An exoskeleton has three hinged members that open to let the wearer in: one hip and two shin gates. Each is held shut by a sliding pin that a spring pushes out and a hand draws back.

- Guide: an 8 mm reamed blind bore in the moving member. The spring, 7.4 mm outside, presses on the pin's inner end with 4 to 7 N.
- Catch: an 8.2 mm hole in a fixed ear 9 mm thick. The pin must enter it by 5 mm and withdraw by 6 mm.
- With the pin out, its inner end lies 18 mm inside the ear's near face.
- Hand knob: an M4 cap screw, square to the pin, through a 4.2 mm slot. Its axis is 6 mm from the pin's inner end.
- Worst load: 1.6 kN across the pin, from 474 N on a 91 mm lever against 27 mm.
- Thirty a year; indoors.

The 1.6 kN crosses the pin at the gap between guide and ear, in single shear. A solid 7.94 mm pin has 49.5 mm² there, so it sees 32 MPa. Pressure on the 4.5 mm that bears in the ear is 1,600/(4.5 × 7.94) = 45 MPa.

42CrMo4 suits a pin that slides and knocks against the ear at every closing. It is turned from bar, parted off and blackened. The diameter leaves 0.06 mm in the reamed bore, enough to slide without rattling.

Length is 18 mm inside plus 5 mm in the catch, 23 mm in all. The tip has a 0.5 mm chamfer to find its hole, and the inner end a 0.3 mm one. An M4 thread runs right across the pin, 6 mm from the inner end. It takes the knob's screw directly and lies 12 mm away from the shear plane, so it does not weaken the loaded section.

The part in CadQuery (millimetres):

```python
"""Lock pin."""

import cadquery as cq

LOCK_FOOT = 80
LOCK_LENGTH = 23
LOCK_KNOB = 86

LOCK_PIN = [(0, LOCK_LENGTH), (3.47, LOCK_LENGTH), (3.97, LOCK_LENGTH - 0.5), (3.97, 0.3), (3.67, 0), (0, 0)]

part = cq.Workplane("XZ").polyline(LOCK_PIN).close().revolve(360, (0, 0, 0), (0, 1, 0))
knob_hole = cq.Workplane("YZ", origin=(0, 0, LOCK_KNOB - LOCK_FOOT)).circle(4 / 2).extrude(5, both=True)

result = part.cut(knob_hole)
```
